Each ball screw of a small milling machine is held endwise by a bearing pair in an aluminium housing. This piece keeps the pair in.

- Datum: the bearing's outer end face, z = 0, on the screw's axis.
- The outer ring is 28 mm across, 18.7 mm inside, and stands 0.1 mm proud of the housing. The inner ring turns with the screw, whose thread is 16 mm in diameter and passes through.
- The housing's face is 66 mm wide and can be tapped. The base that it stands on is 32 mm below the axis.
- The ball nut stops 11 mm from the datum against a buffer ring, 27 x 17 x 6 mm, which lies on this piece. The nut's own four screw heads stand 5 mm toward the datum, on a 38 mm circle, at 45° to the housing's sides.
- Peak axial force: 2,100 N.
- Dry, lightly oiled surroundings.
- Required: 900 a year.

Only the outer ring may be touched. A 22 mm bore leaves 3 mm of that ring to press on, and keeps 1.7 mm clear of the inner one.

The buffer fixes the thickness: 11 - 6 = 5 mm. The plate is a 48 mm square of 6061-T6 with R8 corners, milled from a sawn block, and it stays 8 mm above the base. Because the ring stands 0.1 mm proud, the screws clamp it before the plate meets the housing.

Four M4 cap screws sit on a 38 mm circle, outside the buffer and between the nut's screw heads. Those heads end 6 mm from the datum, so the nut can squeeze the buffer by 1 mm before they touch the plate.

At 2,100 N each screw takes 525 N. The plate bends between the ring's edge and the screws, 5 mm apart: 10,500 N mm over 88 mm of circumference, 5 mm thick, gives 29 MPa. Tightening bends it more, because the plate spans the 0.1 mm gap: at 2 N m an M4 screw pulls some 2,500 N, and four of them give 50,000 N mm and 136 MPa, about half of the 276 MPa at which 6061-T6 yields. That pull is well over 525 N a screw, so the ring stays clamped.

CAD program (CadQuery, mm):

```python
"""Bearing retainer."""

import cadquery as cq

CLEARANCE = 4.5
RETAINER = 5

result = (
    cq.Workplane("XY")
    .rect(48, 48)
    .extrude(RETAINER)
    .edges("|Z")
    .fillet(8)
    .faces(">Z")
    .workplane(origin=(0, 0, RETAINER))
    .hole(22)
    .faces(">Z")
    .workplane(origin=(0, 0, RETAINER))
    .polarArray(19, 0, 360, 4)
    .hole(CLEARANCE)
)
```
